This post holds one end of a table tennis net. Datum: the table's side edge at surface level, in the net's plane.

A steel upright, 2.5 mm thick, has its outer face 11.5 mm outside the edge and its top 4 mm below the surface. Its flanges end 29 mm outside the edge. A loose 2.5 mm cap lies over that top and needs holding down. Levers swing from 50 mm below the surface.

The net's top is at 152.5 mm. Its end hem is 3.8 mm thick, with 4.5 mm screw holes 13 mm inside the edge at 141 mm height, and 8 mm inside at 13 mm. A 1.6 mm cord at 151 mm is pulled to 37 N by hand and must stay tight. Add a 10 N inward knock at the net's top.

Raised boards stand 33 mm either side of the net. 40,000 a year, indoors.

Cord and knock bend the post over the upright's top edge with 37 x 0.155 + 10 x 0.157 = 7.3 N m. I mould it in PA6-GF30 as a channel, 16 x 13.5 mm, open to the outside, with walls of about 2.5 mm and a 3 mm floor. That gives about 38 MPa.

The foot goes 48 mm down behind the upright, short of the levers, and takes two M5 screws, 20 and 38 mm below the surface. A ledge, 0.5 to 1.5 mm proud all round, sits on the cap and holds it down.

Two clips reach in over the table. Their slots, 4 mm wide, take the hem, and M4 screws cross them at the hem's holes. The lower clip stays 2 mm above the board.

The cord enters through a 2.5 mm hole at 151 mm and jams in a cleat inside the channel, whose notch narrows from 2.75 to 1 mm. The mould parts in the net's plane; slides form channel and slots.

The model, in CadQuery:

```python
"""Net post. Origin: the table's edge, level with its surface; x is outward and y up."""

import math

import cadquery as cq

TABLE_W = 1525
TABLE_H = 760
DRAFT = 1
WALL = 2.5
M4_HOLE = 4.5
M5_HOLE = 5.3
RAIL_W = 15
RAIL_INSET = 6  # from the board's edge to a rail's face
EDGE_X = TABLE_W / 2
RAIL_IN = RAIL_INSET + RAIL_W / 2
RAIL_X = EDGE_X - RAIL_IN
INSIDE_X = RAIL_X - RAIL_W / 2
BEAM = 30
UPRIGHT_T = 2.5
UPRIGHT_TOP = 756
WEB_X = INSIDE_X + BEAM
FACE_X = WEB_X + UPRIGHT_T
NET_H = 152.5
NET_CLEAR = 2
POST_W, POST_FOOT, POST_TOP, POST_DEEP, POST_LEAN, POST_WEB, POST_FLOOR = 16, 48, 167, 13.5, 6, 4, 3
CLIP_T, CLIP_SLOT = 10, 4
POST_SCREWS = (-20, -38)
NET_SCREWS = ((-13, 141), (-8, 13))
CORD_HOLE = 2.5
CORD_H = NET_H - 1.5
CLEAT_H = 100


def profile(corners):
    """A polygon; a corner's third number is its radius."""
    points = [corner[:2] for corner in corners]
    sketch = cq.Sketch().polygon(points + points[:1])
    for x, y, radius in [corner for corner in corners if len(corner) == 3]:
        sketch = sketch.vertices(cq.selectors.NearestToPointSelector((x, y, 0))).fillet(radius).reset()
    return sketch


def core_pin(d, length, start):
    """The drafted pin of a moulded hole: d across at its start, and wider outward along x."""
    return cq.Workplane(obj=cq.Solid.makeCone(d / 2, d / 2 + length / 100, length,
                                              cq.Vector(*start), cq.Vector(1, 0, 0)))


def drafted_block(start, length, width, depth, draft):
    """A block along x from the middle of its small end, widening by the draft."""
    growth = 2 * abs(depth) * math.tan(math.radians(draft))
    return (cq.Workplane("YZ", origin=start).rect(length, width)
            .workplane(offset=depth).rect(length + growth, width + growth)
            .loft(ruled=True))


POST_BACK, POST_SEAT = FACE_X - EDGE_X, UPRIGHT_TOP + WALL - TABLE_H
CLEAT_ROOT = POST_BACK - POST_LEAN * CLEAT_H / POST_TOP + POST_FLOOR + 2
CLIPS = (((-27.5, 154), (-26.5, 125), (-3.5, 125), (-3.5, 158), (-19, 152, 20)),
         ((-19.5, 28), (-19.5, NET_CLEAR), (5, NET_CLEAR), (5, 23), (-12, 24, 20)))


def post_bar(low, high, inward=0, outward=0):
    """Outline of the post's leaning bar between two heights, widened to either side."""
    back = [(POST_BACK - POST_LEAN * max(v, 0) / POST_TOP, v) for v in ([low, 0, high] if low < 0 < high else [low, high])]
    return [(u + POST_DEEP + outward, v) for u, v in back] + [(u - inward, v) for u, v in reversed(back)]


def post_channel():
    """The hollow of the post, open to the outside, with the cleat across it, and the holes for screws and cord in its floor."""
    bar = cq.Workplane().polyline(post_bar(-POST_FOOT, POST_TOP, -POST_FLOOR, 50)).close().extrude(POST_W, both=True)
    screws = (cq.Workplane("YZ", origin=(POST_BACK, 0, 0))
              .pushPoints([(v, 0) for v in POST_SCREWS]).circle(M5_HOLE / 2).extrude(POST_DEEP))
    cord = core_pin(CORD_HOLE, 2 * POST_BACK, (CLIPS[0][2][0] - 3, CORD_H, 0))
    cleat = (cq.Workplane("XY", origin=(CLEAT_ROOT, CLEAT_H, 0))
             .polyline([(-4, -1.6), (7, -1.3), (7, 1.3), (-4, 1.6)]).close().extrude(POST_W, both=True))
    notch = (cq.Workplane("XZ", origin=(CLEAT_ROOT, CLEAT_H, 0))  # its narrowing notch
             .polyline([(0, -0.5), (8, -1.5), (8, 1.5), (0, 0.5)]).close().extrude(2, both=True))
    return (drafted_block((0, (POST_TOP - POST_FOOT) / 2, 0),
                          POST_TOP + POST_FOOT - 2 * WALL - 1, POST_W - 2 * WALL - 0.6, 50, DRAFT)
            .intersect(bar).union(screws).union(cord).cut(cleat).union(notch))


def post_slots():
    """The slots of the two clips, which take the net's hem."""
    slots = cq.Workplane()
    for _, (_, low), (back, _), (_, high), _ in CLIPS:
        slots = slots.union(drafted_block((back - 3, (low + high + 5) / 2, 0),
                                          high - low + 6, CLIP_SLOT, -50, 0.6 * DRAFT))
    return slots


web = ((8, 160), (4.5, 162), (-4.5, 157), (-4.5, 90, 600), (3.5, 27), (3.5, NET_CLEAR), (14, NET_CLEAR))
layers = [(post_bar(-POST_FOOT, POST_TOP), POST_W), (web, POST_WEB), *[(clip, CLIP_T) for clip in CLIPS],
          (post_bar(POST_SEAT, 14, 0.5, 1.5), POST_W + 2), (post_bar(137, POST_TOP + 0.5, 0.5, 1), POST_W + 2),
          *[(((u, v), (12, v), (12, v + 2), (u, v + 2)), CLIP_T) for u, v in ((2, 42), (-3, 107))],
          (((-5, CORD_H - 3.5), (7, CORD_H - 3.5), (7, CORD_H + 3.5), (-5, CORD_H + 3.5)), POST_WEB + 3)]
post = cq.Workplane()
for outline, thickness in layers:
    post = post.union(cq.Workplane().placeSketch(profile(outline)).extrude(thickness / 2, taper=DRAFT))
post = post.mirror("XY", union=True).cut(post_channel()).cut(post_slots())
post = post.cut(cq.Workplane().pushPoints(NET_SCREWS).circle(M4_HOLE / 2).extrude(CLIP_T, both=True))

result = post
```
